At the foot of an electric ball-screw leg, this plate joins screw bearing, barrel and motor to the belt case below, and passes 20 kN of peak leg force; 18 are needed a year. With the screw axis as datum and x toward the motor, the top takes a 72 mm bearing whose lower face lies 13 mm under the top face, four M12 tie rods on Ø136 at 45°, and at x = 173.3 a motor with a 140 mm square flange, a Ø130 × 3.5 pilot and four M10 screws on Ø165, which must slide 3 mm each way to tension the belt against 1.5 kN of pull. The case, closed from below, is held by six M10 screws at (−66, ±66), (85, ±72) and (255, ±55) and located by 8 mm dowels at (30, 75) and (256, 0).

Bearing and motor must stand parallel, or the belt runs off. I mill the plate from 30 mm aluminium 6061 down to 25 mm, and cut both seats, the bearing's ledge and the top face under the motor's flange, in one set-up.

The bearing sits in a Ø72 pocket on a ledge round a Ø62 hole. At 20 kN the ledge sees 20,000 / 829 mm² = 24 MPa inside the bearing ring's 1 mm chamfer, with 12 mm of plate under it. The tie rods screw straight into the plate.

The motor's recess is Ø136, so its pilot can move 3 mm each way, and the four M10 screws pass slots. Their nuts can't be reached once the case is on, so two channels in the underside, 21 mm wide and 12 deep, hold threaded bars that slide along with the motor. An M8 thread beside the motor's flange takes an eccentric that pushes it outward. The plate is anodised.

The model, in build123d:

```python
"""Foot plate."""

import math
from build123d import *

def sin(degrees):
    return math.sin(math.radians(degrees))


def cos(degrees):
    return math.cos(math.radians(degrees))


def tan(degrees):
    return math.tan(math.radians(degrees))


def ring(pcd, angles):
    """Points on a bolt circle."""
    return [(pcd / 2 * cos(a), pcd / 2 * sin(a)) for a in angles]


DIAGONALS = (45, 135, 225, 315)
BOTH = (1, -1)
TAP_RUNOUT = 5  # drilled beyond the thread in a blind hole
CASE_TOP = 175
PLATE_TOP = 200
CASE_X, CASE_W, CASE_R = (-85, 270), 170, 25
CASE_BOLTS = [(x, s * y) for x, y in ((-66, 66), (85, 72), (255, 55)) for s in BOTH]
CASE_DOWELS = [(30, 75), (256, 0)]
MOTOR_X = 173.3
MOTOR_SQUARE = 140
MOTOR_PILOT = 130
MOTOR_BOLTS = ring(165, DIAGONALS)
MOTOR_SLIDE = 3
NUT_BAR_W = 20
NUT_BAR_SEAT = 12
NUT_BAR_Y = MOTOR_BOLTS[0][1]
CAM_D = 30
CAM_THROW = 4
CAM_X = MOTOR_X - (MOTOR_SQUARE + CAM_D) / 2
PILOT_DEPTH, SCREW_HOLE, MOTOR_HOLE = 4, 62, 76
BEARING_D = 72
BEARING_Z = 187
TIE_RODS = ring(136, DIAGONALS)


def revolved(profile):
    """A turned body from its (radius, z) outline."""
    with BuildPart() as body:
        with BuildSketch(Plane.XZ):
            Polygon(*profile, align=None)
        revolve(axis=Axis.Z)
    return body.part


def drillings(plane, points, d, depth, tapped=False, pointed=False):
    """What drills take out under a face. A blind tapped hole goes on at the tap drill's size."""
    core = {4: 3.3, 5: 4.2, 8: 6.8, 10: 8.5, 12: 10.2}[d] / 2 if tapped else 0
    foot = [(core, -depth), (core, -depth - TAP_RUNOUT), (0, -depth - TAP_RUNOUT - core * tan(31))] if tapped else [(0, -depth - pointed * d / 2 * tan(31))]
    hole = revolved([(0, 0), (d / 2, 0), (d / 2, -depth), *foot])
    return [plane.location * Pos(x, y) * hole for x, y in points]


def sized(d, points):
    return [(x, y, d) for x, y in points]


def plate(outline, thickness, holes=(), corner=0, windows=()):
    """A flat piece on z = 0. The outline is a diameter or a list of corners; holes are (x, y, d)."""
    with BuildPart() as flat:
        with BuildSketch() as face:
            if isinstance(outline, list):
                Polygon(*outline, align=None)
            else:
                Circle(outline / 2)
            for window in windows:
                Polygon(*window, align=None, mode=Mode.SUBTRACT)
            if corner:
                fillet(face.vertices(), corner)
            for x, y, d in holes:
                with Locations((x, y)):
                    Circle(d / 2, mode=Mode.SUBTRACT)
        extrude(amount=thickness, dir=(0, 0, 1))
    return flat.part


CASE_OUTLINE = [(CASE_X[0], -CASE_W / 2), (CASE_X[1], -CASE_W / 2), (CASE_X[1], CASE_W / 2), (CASE_X[0], CASE_W / 2)]


def lead_in(plane, d, size=1):
    """The chamfer at the mouth of a seat."""
    return plane.location * revolved([(0, 0), (d / 2 + size, 0), (d / 2, -size), (0, -size)])


thickness = PLATE_TOP - CASE_TOP
top, recess = Plane.XY.offset(thickness), MOTOR_PILOT + 2 * MOTOR_SLIDE
holes = [(0, 0, SCREW_HOLE), (MOTOR_X, 0, MOTOR_HOLE), *sized(11, CASE_BOLTS), *sized(8.1, CASE_DOWELS), *sized(12, TIE_RODS), (CAM_X, CAM_THROW, 8)]
with BuildPart() as foot:
    add(plate(CASE_OUTLINE, thickness, holes, CASE_R))
    add(drillings(top, [(0, 0)], BEARING_D, PLATE_TOP - BEARING_Z), mode=Mode.SUBTRACT)
    add(drillings(top, [(MOTOR_X, 0)], recess, PILOT_DEPTH), mode=Mode.SUBTRACT)
    add([lead_in(top, BEARING_D, 0.5), Pos(MOTOR_X, 0) * lead_in(top, recess, 0.5)], mode=Mode.SUBTRACT)
    with BuildSketch():
        with Locations(*[(MOTOR_X + x, y) for x, y in MOTOR_BOLTS]):
            SlotCenterToCenter(2 * MOTOR_SLIDE, 11)
    extrude(amount=thickness, mode=Mode.SUBTRACT)
    with BuildSketch():
        with Locations(*[(MOTOR_X, s * NUT_BAR_Y) for s in BOTH]):
            SlotCenterToCenter(2 * (NUT_BAR_Y + MOTOR_SLIDE), NUT_BAR_W + 1)
    extrude(amount=NUT_BAR_SEAT, mode=Mode.SUBTRACT)

result = foot.part
```
